Two reagent chips park on the right of our dispenser, each in a flat pallet that an arm lowers into an acetal liner and then leaves by pulling back with 1.6 N; we need the piece on top of the liner that keeps both pallets there, 300 a year. From the machine's middle, x right and y to the rear, the pallets' front faces are centred at (78.4, -33.0) and (81.9, -13.0) mm and the pallets point outwards at -24° and +2°; each has a head 19 mm wide and 4 long, a neck 13 wide and 3.5 long, then a body 17 wide, tapering from 32.5 mm to 8 wide at 41.7, with 0.35 mm of play a side in the liner. The liner starts 4.6 mm behind those faces and has 2.4 mm holes at (94, -25) and (108, -27), nozzles pass 7.8 mm above it, and ethanol is wiped over everything.

A pallet must drop in from above, yet stay when the arm pulls it lengthwise. So this is a flat plate with two open pockets, and two hooks at each mouth. The gap between the hooks is 14.4 mm: it passes the 13 mm neck, but each hook stands 1.3 mm in front of the 17 mm body's shoulder. The hooks are 2.2 mm long, to fit within the 3.5 mm neck.

The pockets leave 0.7 mm round the pallet, twice the liner's play. M2 screws can shift by 0.2 mm in the liner's holes. A straight shift does no harm, but the screws are only 14.1 mm apart, so the cover can also twist by 0.4 / 14.1, or 1.6°. That moves the outer hooks by up to 0.7 mm lengthwise, more than the 0.6 mm between hook and head, and a pallet could jam. The cover has the liner's outline, so hold the two edges flush within 0.2 mm while tightening the screws; then the liner locates the pallet and the cover only holds it back.

I laser-cut it from 2 mm stainless 304. The hooks are small and get rubbed at each chip change, and bare cut edges stand ethanol without a coating. The thickness gives five turns of M2 thread, so the screws come from below and no heads stand on top. Both sit in the wedge between the pockets.

CAD program (build123d, mm):

```python
"""Right dock cover."""

import math
from build123d import *

SHAFTS = [(-15, 42), (15, 42)]
LINK = 63
HAND_AT = (57, -8)
PALLET_W = 17
TEE_L, NECK_L, NECK_W, NOSE_W = 4, 3.5, 13, 8
CHIP_X = 8.5
CHIP_L = 24
CHIP_PLAY = 0.1
PLUNGER_X = CHIP_X + CHIP_L + 2 * CHIP_PLAY
PLUNGER_L = 9
PALLET_L = PLUNGER_X + PLUNGER_L
LEFT_DOCKS, RIGHT_DOCKS = [(204, 266), (184, 255), (154, 241), (130, 221)], [(315, 336), (309, 362)]
DOCK_COVER_T = 2
DOCK_MOUTH = 4.6
DOCK_END = 44.5
DOCK_W = 22
COVER_PLAY = 0.7
BRACKET_X = (85.5, 107)
BRACKET_Y = (-21, 13)
OVERHANG_X = 120
CUT = Mode.SUBTRACT


def polar(p, r, angle):
    return p[0] + r * math.cos(math.radians(angle)), p[1] + r * math.sin(math.radians(angle))


def spot(place, x, y, z=0):
    return tuple((place * Pos(x, y, z)).position)


def hand_frame(link, forearm):
    return Pos(*polar(SHAFTS[0], LINK, link)) * Rot(Z=forearm) * Pos(*HAND_AT)


def block(xs, ys, radius=0, mode=Mode.ADD):
    """A rectangle between two x and two y."""
    with Locations((sum(xs) / 2, sum(ys) / 2)):
        size = abs(xs[1] - xs[0]), abs(ys[1] - ys[0])
        RectangleRounded(*size, radius, mode=mode) if radius else Rectangle(*size, mode=mode)


def blend(sketch, radius):
    """Rounds the inside corners of a sketch, as a cutter leaves them."""
    face = sketch.sketch_local.face()
    fillet([v for v in sketch.vertices() if sum(face.is_inside(polar((v.X, v.Y), 0.05, a + 1)) for a in range(0, 360, 10)) > 19], radius)


DOCKS = {-1: [hand_frame(*d) for d in LEFT_DOCKS], 1: [hand_frame(*d) for d in RIGHT_DOCKS]}
LINER_SCREWS = {-1: [(-100, -54), (-117.5, -15), (-125, 26.5)], 1: [(94, -25), (108, -27)]}


def dock_plan(side, pad=False):
    """The docks of one side as one outline; this cover has no pad."""
    docks, w = DOCKS[side], DOCK_W / 2

    def across(dock, x):
        return Axis(spot(dock, x, 0), (dock * Rot(X=-90)).z_axis.direction)

    def meet(line, dock, y):
        return line.intersect(Plane(dock * Pos(0, y) * Rot(X=90)))

    if side < 0:
        pairs = list(zip(docks, docks[1:]))
        mouths = [p for a, b in pairs for p in (spot(a, DOCK_MOUTH, w), meet(across(a, DOCK_MOUTH), b, w))] + [spot(docks[-1], DOCK_MOUTH, y) for y in (w, -w)]
        noses = [p for a, b in pairs[::-1] for p in (spot(b, DOCK_END, -w), meet(across(b, DOCK_END), a, -w))] + [spot(docks[0], DOCK_END, y) for y in (-w, w)]
    else:
        a, b = docks
        mouths = [spot(b, DOCK_MOUTH, w), across(a, DOCK_MOUTH).intersect(across(b, DOCK_MOUTH)), spot(a, DOCK_MOUTH, -w)]
        noses = [spot(a, DOCK_END, -w), across(a, DOCK_END).intersect(across(b, DOCK_END)), spot(b, DOCK_END, w)]
    with BuildSketch() as plan:
        Polygon(*mouths, *noses, align=None)
        fillet([plan.vertices().sort_by_distance(p)[0] for p in noses], 8)
        rear = (side * BRACKET_X[0], BRACKET_Y[1])
        if pad and side < 0:
            Polygon(rear, spot(docks[2], DOCK_MOUTH, w), spot(docks[2], DOCK_END - 10, 0), *LINER_SCREWS[side][1::-1], spot(docks[0], DOCK_END - 25, -4.5), align=None)
        elif pad:
            Polygon(rear, mouths[0], (OVERHANG_X, -10), (OVERHANG_X, rear[1]), align=None)
        blend(plan, 2.2)
    return plan.sketch


def pallet_plan(play=0, shoulder=TEE_L + NECK_L):
    """The pallet's frame and pointed nose."""
    shoulder, w = shoulder - play, PALLET_W / 2 + play
    with BuildSketch() as plan:
        half = [(shoulder, w), (CHIP_X + CHIP_L + play, w), (PALLET_L + play, NOSE_W / 2 + play)]
        Polygon(*[(x, -y) for x, y in half], *half[::-1], align=None)
        fillet(plan.vertices().filter_by(lambda v: v.X > CHIP_X), 2.5)
    return plan.sketch


side = 1

pocket = pallet_plan(COVER_PLAY)
with BuildPart() as cover:
    extrude(dock_plan(side), DOCK_COVER_T)
    with BuildSketch():
        with Locations(DOCKS[side]):
            add(pocket)
            block((DOCK_MOUTH - 1, CHIP_X), (-NECK_W / 2 - COVER_PLAY, NECK_W / 2 + COVER_PLAY))  # leaves hooks that keep the pallet by its neck
    extrude(amount=DOCK_COVER_T, mode=CUT)
    with Locations(LINER_SCREWS[side]):
        Hole(2 / 2)

result = cover.part
```
